- Covers the encoder at the rear of a servo motor and carries its cable receptacle. It comes off for service.
- All stations run rearward from the motor's mounting face, on the motor's axis.
- Seat: flat pad at 184, 86 mm across, with a 59.9 mm spigot 5.5 mm high that holds an O-ring.
- Fixing: four M3 x 14 screws on a 76 mm circle at 45°, threads 7.5 mm deep in the pad.
- Inside: a 52 mm carrier up to station 199, and a loop of leads up to 215.
- Receptacle: points up, 22 mm square flange, four M2.5 at 16.5 mm pitch. Its body behind the flange is 13 mm across and 5 mm deep, with 3 mm of solder cups. A flat gasket under the flange, 0.5 mm thick and pressed to 0.4, seals it.
- The whole motor may end at 245.
- IP67, 40 °C air, knocks from handling.
- 12,000 a year.

A round shell with a square turret on one side is a two-direction shape, so I die-cast it in A380. The main die draws along the axis, and a slide draws upward to form the turret and its bore.

The shell is 67 mm across at its foot, with walls of about 4 mm and an end 2.5 mm thick. It ends at 219.5, which leaves 2 mm behind the loop of leads. Inside and outside lean the same way by 2°, so the wall stays even.

The foot is 85 mm across and 8 mm thick at the screws, so an M3 x 14 still has 6 mm of thread in the pad. Only the face and the 60 mm seat are turned: the O-ring seals in the seat, and the face sets how far the cap goes on. The seat is 6.5 mm deep, 1 mm more than the spigot, so the face always lands first.

The turret's bore starts at 15 mm and tapers by 3° a side, which clears the receptacle's 13 mm body. The turret's top is drawn as cast, though it seals too. The gasket is squeezed by only 0.1 mm there, so the top must be flat within 0.05 mm, and die casting commonly holds only 0.1 to 0.2 mm. As drawn, the turret may therefore miss IP67. The casting must get 0.5 mm of stock on the top, which is milled off to the drawn height in the set-up that drills and taps the four M2.5 holes.

CAD program (build123d, mm):

```python
"""Encoder cap. Z runs rearward from the motor's mounting face, on the motor's axis, and Y points up."""

import functools
import math
from build123d import *

STOCK = 0.5  # machining stock on the die castings
CORE_DRAFT = 2  # cores, ribs and bosses
PIN_DRAFT = 3  # short cores and pockets
LEAD_IN = 0.5
DRILL_POINT = 140
TAP_DRILL = {2.5: 2.05, 3: 2.5, 4: 3.3, 5: 4.2, 6: 5, 8: 6.8, 12: 10.2}
CLEARANCE = {2.5: 2.9, 3: 3.4, 4: 4.5, 5: 5.5, 8: 8.5}
FRAME = 180
PAD_AT = 184
CAP_BORE = 60
CAP_SPIGOT_L = 5.5
CAP_D, CAP_TO, CAP_EDGE_R, CAP_FLANGE_D, CAP_FLANGE_TO, CAP_SCREW_PCD = 67, 219.5, 2, 85, 192, 76
CAP_END_T, CAP_PAD_D, CAP_CONE = 2.5, 7, 4
TURRET_L, TURRET_W, TURRET_TOP, TURRET_FLARE = 22, 23.5, 45.7, 7
TURRET_AT = CAP_TO - TURRET_L / 2
TURRET_BORE = 15
SIGNAL_PITCH = 16.5


def lean(depth, angle):
    """How far a drafted wall moves over a depth."""
    return depth * math.tan(math.radians(angle))


def polar(radius, angle):
    return radius * math.cos(math.radians(angle)), radius * math.sin(math.radians(angle))


def circle_of(pcd, count, start=0):
    return [polar(pcd / 2, start + 360 * k / count) for k in range(count)]


def corners_of(length, width=None):
    return [(i * length / 2, j * (width or length) / 2) for i, j in ((1, 1), (-1, 1), (-1, -1), (1, -1))]


CAP_SCREWS = circle_of(CAP_SCREW_PCD, 4, 45)


def outline(corners, plane=Plane.XY):
    """A sketch through corners; a third number rounds that corner."""
    with BuildSketch(plane) as sketch:
        with BuildLine():
            Polyline([c[:2] for c in corners], close=True)
        make_face()
        for c in corners:
            if len(c) > 2:
                fillet(sketch.vertices().sort_by_distance((c[0], c[1], 0))[0], c[2])
    return sketch.sketch


def half_section(corners):
    """A sketch through (radius, z) corners, to be revolved about Z."""
    return outline(corners, Plane.XZ)


def on_top(height, station):
    """A level plane on top of an axial piece, its X along the motor's axis."""
    return Plane(origin=(0, height, station), x_dir=(0, 0, 1), z_dir=(0, 1, 0))


def bore(d, depth, thread=None, thread_depth=0):
    """A drilled hole from z = 0 down, with its point and, if it is tapped, its thread."""
    mouth = [(thread / 2, 0), (thread / 2, -thread_depth), (d / 2, -thread_depth)] if thread else [(d / 2, 0)]
    with BuildPart() as hole:
        revolve(half_section([(0, 0), *mouth, (d / 2, -depth), (0, -depth - lean(d / 2, 90 - DRILL_POINT / 2))]), Axis.Z)
    return hole.part


def tapped(thread, thread_depth, depth):
    return bore(TAP_DRILL[thread], depth, thread, thread_depth)


def from_rear(points, station):
    return [Location((x, y, station)) for x, y in points]


CAP_PARTING = PAD_AT - STOCK
CAP_SEAT_L = CAP_SPIGOT_L + 1
TURRET_THREAD, TURRET_DRILLED = 6.5, 8


@functools.cache
def cap_room():
    mouth = CAP_BORE / 2 - 0.3
    with BuildPart() as room:
        revolve(half_section([(0, CAP_PARTING), (mouth, CAP_PARTING), (mouth - lean(CAP_TO - CAP_END_T - CAP_PARTING, CORE_DRAFT), CAP_TO - CAP_END_T, 1.5), (0, CAP_TO - CAP_END_T)]), Axis.Z)
    return room.part


def turret_bore():
    with BuildPart() as core:
        with BuildSketch(on_top(TURRET_TOP, TURRET_AT)):
            Circle(TURRET_BORE / 2)
        extrude(amount=CAP_BORE / 2 - 4 - TURRET_TOP, taper=PIN_DRAFT)
    return core.part


@functools.cache
def cap_casting():
    """The encoder cap as it leaves the die; a slide forms the receptacle's turret."""
    rim, wall, foot = CAP_FLANGE_D / 2, CAP_D / 2, CAP_BORE / 2 - 4
    back, flare, nose = CAP_FLANGE_TO - 0.2, lean(TURRET_TOP - foot, TURRET_FLARE), lean(TURRET_TOP - foot, CORE_DRAFT)
    with BuildPart() as casting:
        revolve(half_section([
            (0, CAP_PARTING), (rim, CAP_PARTING), (rim - lean(back - CAP_PARTING, CORE_DRAFT), back - lean(rim - wall, CAP_CONE), 0.5), (wall, back, 0.8),
            (wall - lean(CAP_TO - back, CORE_DRAFT), CAP_TO, CAP_EDGE_R), (0, CAP_TO)]), Axis.Z)
        for height, grow, side in ((foot, nose, flare), (TURRET_TOP, 0, 0)):
            with BuildSketch(on_top(height, CAP_TO)):
                RectangleRounded(TURRET_L + grow, TURRET_W + 2 * side, 1.2, align=(Align.MAX, Align.CENTER))
        loft(ruled=True)
        with BuildSketch(Plane.XY.offset(CAP_FLANGE_TO - 1.5)):
            with Locations(*CAP_SCREWS):
                Circle(CAP_PAD_D / 2)
        extrude(amount=1.5, taper=10)
        add(cap_room(), mode=Mode.SUBTRACT)
        add(turret_bore(), mode=Mode.SUBTRACT)
    return casting.part


seat = CAP_BORE / 2
with BuildPart() as cap:
    add(cap_casting())
    revolve(half_section([(0, CAP_PARTING - 1), (FRAME / 2, CAP_PARTING - 1), (FRAME / 2, PAD_AT), (seat + LEAD_IN, PAD_AT), (seat, PAD_AT + 2 * LEAD_IN), (seat, PAD_AT + CAP_SEAT_L), (0, PAD_AT + CAP_SEAT_L)]), Axis.Z, mode=Mode.SUBTRACT)
    with Locations(*from_rear(CAP_SCREWS, CAP_FLANGE_TO)):
        Hole(CLEARANCE[3] / 2, CAP_FLANGE_TO - CAP_PARTING)
    with Locations(on_top(TURRET_TOP, TURRET_AT)):
        with Locations(*corners_of(SIGNAL_PITCH)):
            add(tapped(2.5, TURRET_THREAD, TURRET_DRILLED), mode=Mode.SUBTRACT)

result = cap.part
```
